- Round housing in the base of a hand-moved desk arm. It covers the electronics and carries the base servo.
- Datum: desk z = 0, turning axis x = y = 0, +y to the back; mm.
- Below: a 108 square foot, top at z 33; there the middle 50 mm of each side is set back to 50.4 from the axis. Four M3 standoffs end at z 96, on a 74 circle at 45°.
- Above: an 82 wide bearing housing seats at z 99, its screws running down into the standoffs. A turntable turns above z 122.
- Servo: face at z 96, 25 x 45, M2 threads at (±9, ±9), horn 20 across. A lead with a 10 x 4.5 plug passes at (0, 23.3).
- At the back, centred at z 64: a 54 square display with a 48 square spigot. Also an 8 mm supply socket and a 19 x 12.7 switch, places free. The snap-in parts suit a 2.5 wall.
- Load: 4 N m of tilt.
- 200 a year, dry rooms.

The brief asks for a large, good-looking shell with a load passing through it. At 200 a year a mould pays for a piece this size, so it is injection-moulded in ABS.

A 3 mm deck fills the gap from z 96 to 99. Housing and standoffs clamp it, so the screws take the pull of the tilt and the plastic is only squeezed. The servo hangs under the same deck.

The shell's lower edge ends at z 33.3, 0.3 mm clear of the foot. The shrinkage of ABS varies by some 0.3%, which is 0.2 mm over the 63 mm up to the deck, so a tall shell that reached down to z 33 would keep the deck off the standoffs and take the clamping itself.

Above the deck a well 85 mm wide clears the housing, and the rim stops at z 121, under the turntable. Above a 104 mm rim at the foot, the outside narrows from 96 to 90 mm, which lets it leave the mould. At the front, left and right the 104 mm rim overhangs the foot's set-back sides by 1.6 mm; this shows, but carries nothing.

The display needs a flat, cut 37 mm from the axis; there the chord is wider than 54 mm. Socket and switch share one shallow flat on the left, so two slides form all the side openings. Below the deck, walls are 2.5 mm for the snaps, with 1.3 mm inside corners; round the well the rim thins from 3.3 mm to 2.1 mm at the top. Inside, the side flat runs out in a ramp, so the core draws straight down.

The part in build123d (millimetres):

```python
"""Column."""

import math
from collections import namedtuple
from build123d import *

X, Y, Z = Vector(1, 0, 0), Vector(0, 1, 0), Vector(0, 0, 1)
SIDES = (1, -1)
CLEAR = {2: 2.4, 3: 3.4, 4: 4.5, 6: 6.6}
GAP = 0.3  # between foot and lower edge, and added to the size of each side opening
SHEET = 3
CABLE_HOLE = 12
SIDE_SOCKET = -23.5
Servo = namedtuple("Servo", "length nose thick high horn_d horn_h circle count screw across rows side_rows socket_y sockets seam", defaults=[0])
LEADER_SERVO = Servo(45, 12.5, 25, 30, 20, 3, 14, 4, 2, 9, (9, -9, -28), (-2, -16), SIDE_SOCKET, ("tail", "side"))
RING_CIRCLE = 74
DECK_CABLE = (0, 23.3)
PANEL, DRAFT = 2.5, 1
COVE = 1.3
LEAN = math.tan(math.radians(DRAFT))
DISPLAY_SPIGOT = (48, 48)
ROCKER = (19, 12.7)
JACK_D = 8
Fittings = namedtuple("Fittings", "volts floor board display jack switch")  # board: its y; the last three: the way each looks, its wall's distance at the floor, y, z
FOOT_H = 33
COLUMN_R, COLUMN_TOP_R, COLUMN_FLARE, COLUMN_H = 48, 45, 52, 121
COLUMN_BACK, COLUMN_SIDE, COLUMN_FLAT, COLUMN_WELL = 37, 45, 52, 85  # the flats for display and switch
LEADER_DECK = 99
LEADER_FITTINGS = Fittings(12, FOOT_H, 0, (Y, COLUMN_BACK, 0, 64), (-X, COLUMN_SIDE, 0, 62), (-X, COLUMN_SIDE, 0, 83))


def aimed(at, z, y=None):
    """A place whose z points one way, and whose y another."""
    return Location(Plane(at, x_dir=y.cross(z), z_dir=z) if y else Plane(at, z_dir=z))


def outline(corners):
    """A sketch through corners (u, v) or (u, v, radius)."""
    points, turns = [Vector(*c[:2]) for c in corners], []
    for k, (p, c) in enumerate(zip(points, corners)):
        a, b = (points[k - 1] - p).normalized(), (points[(k + 1) % len(points)] - p).normalized()
        r, half = (c[2] if len(c) > 2 else 0), math.acos(max(-1, min(1, a.dot(b)))) / 2
        turns.append((p + a * r / math.tan(half), p + (a + b).normalized() * (r / math.sin(half) - r), p + b * r / math.tan(half)) if r else (p,))
    with BuildSketch() as sketch:
        with BuildLine():
            for turn, following in zip(turns, turns[1:] + turns[:1]):
                if len(turn) > 1:
                    ThreePointArc(*turn)
                if (following[0] - turn[-1]).length > 1e-6:
                    Line(turn[-1], following[0])
        make_face()
    return sketch.sketch


def oblong(u, v, r=0):
    return outline([(u[0], v[0], r), (u[1], v[0], r), (u[1], v[1], r), (u[0], v[1], r)])


def span(size, middle=0):
    return middle - size / 2, middle + size / 2


def polar(r, angle):
    return r * math.cos(math.radians(angle)), r * math.sin(math.radians(angle))


def bolt_circle(d, count):
    return [polar(d / 2, (k + 0.5) * 360 / count) for k in range(count)]


def pad(way, sketch, between, rim=0, mode=Mode.ADD):
    """Extrudes a sketch along X (drawn in y, z), Y (x, z) or Z (x, y); rim rounds both ends."""
    plane = Plane.YZ if way is X else Plane.XZ if way is Y else Plane.XY
    with BuildPart(mode=Mode.PRIVATE) as feature:
        extrude(Pos(way * between[0]) * plane.location * sketch, between[1] - between[0], dir=way)
        if rim:
            ends = feature.edges().group_by(Axis((0, 0, 0), way))
            fillet(ends[0] + ends[-1], rim)
    add(feature.part, mode=mode)


def turned(profile, mode=Mode.ADD):
    """Revolves (radius, z) corners about Z."""
    revolve(Plane.XZ * outline(profile), Axis.Z, mode=mode)


def drill(points, way, d, depth, counterbore=None, countersink=0, point=False):
    """Holes from points on a face; counterbore is (diameter, depth), point leaves the drill's cone."""
    mouth = [(counterbore[0] / 2, 0), (counterbore[0] / 2, counterbore[1]), (d / 2, counterbore[1])] if counterbore else [(d / 2, 0)]
    mouth = [(countersink / 2, 0), (d / 2, (countersink - d) / 2)] if countersink else mouth
    tool = Solid.revolve((Plane.XZ * outline([(0, 0), *mouth, (d / 2, depth), (0, depth + 0.3 * d * point)])).face(), 360, Axis.Z)
    add([aimed(p, way) * tool for p in points], mode=Mode.SUBTRACT)


def level(points, z):
    return [(x, y, z) for x, y in points]


def case_holes(servo, *rows):
    return [(side * servo.across, servo.rows[row]) for row in rows for side in SIDES]


RING_HOLES = bolt_circle(RING_CIRCLE, 4)


def panel(fittings, which):
    """The place of a fitting on a base's leaning wall, with its x upward."""
    out, distance, y, z = which
    return aimed(out * (distance - (z - fittings.floor) * LEAN) + Vector(0, y, z), out + Z * LEAN, out.cross(Z))


def openings(fittings):
    """The way that each fitting looks, and the hole for it."""
    holes = [oblong(*(span(size + GAP) for size in DISPLAY_SPIGOT)), oblong(span(JACK_D + GAP), span(JACK_D + GAP), (JACK_D + GAP) / 2), oblong(*(span(size + GAP) for size in ROCKER))]
    return [(out := which[0], Solid.extrude((aimed(panel(fittings, which).position - out * 3, out, out.cross(Z)) * hole).face(), out * 90)) for which, hole in zip(fittings[-3:], holes)]


def column_flats(wall):
    """What the flats for the display and for socket and switch take off the column."""
    top, far, flats = LEADER_DECK - SHEET + 10 * bool(wall), 2 * COLUMN_FLARE, []
    for way, sign, distance, low in ((X, 1, COLUMN_BACK, FOOT_H - 2), (Y, -1, COLUMN_SIDE, COLUMN_FLAT)):
        face = [(sign * (distance - wall - (z - FOOT_H) * LEAN), z, COVE) for z in (low, top)]
        with BuildPart(mode=Mode.PRIVATE) as flat:
            pad(way, outline([*face, (sign * far, top + 2), (sign * far, low - (far if wall else 2))]), span(2 * far))  # inside, a flat runs out into the wall by a ramp
        flats.append(flat.part)
    return flats


def column_room(wall):
    under = LEADER_DECK - SHEET * wall / PANEL
    with BuildPart(mode=Mode.PRIVATE) as room:
        turned([(0, FOOT_H), (COLUMN_FLARE - wall - 0.5, FOOT_H), (COLUMN_R - wall, FOOT_H + 3), (COLUMN_TOP_R + 0.9 - wall, under), (0, under)])
        add(column_flats(wall), mode=Mode.SUBTRACT)
        upright = [edge for edge in room.edges(Select.NEW).filter_by(GeomType.HYPERBOLA) if edge.center().Y > COLUMN_BACK - 2 * PANEL]
        fillet([*room.faces().sort_by(Axis.Z)[-1].edges(), *upright], COVE)
    return room.part


under, well = LEADER_DECK - SHEET, COLUMN_WELL / 2
with BuildPart() as column:
    turned([(0, FOOT_H + GAP), (COLUMN_FLARE, FOOT_H + GAP), (COLUMN_FLARE, FOOT_H + 1.8), (COLUMN_R, FOOT_H + 4, 5), (COLUMN_TOP_R, COLUMN_H, 1.5),
            (well + (COLUMN_H - LEADER_DECK) * LEAN, COLUMN_H), (well, LEADER_DECK, COVE), (0, LEADER_DECK)])
    add([column_room(PANEL), *column_flats(0), *(hole for _, hole in openings(LEADER_FITTINGS))], mode=Mode.SUBTRACT)
    drill([(0, 0, under)], Z, LEADER_SERVO.horn_d + 1, SHEET)
    drill(level(RING_HOLES, under), Z, CLEAR[3], SHEET)
    drill(level(case_holes(LEADER_SERVO, 0, 1), under), Z, CLEAR[2], SHEET)
    drill([(*DECK_CABLE, under)], Z, CABLE_HOLE, SHEET)

result = column.part
```
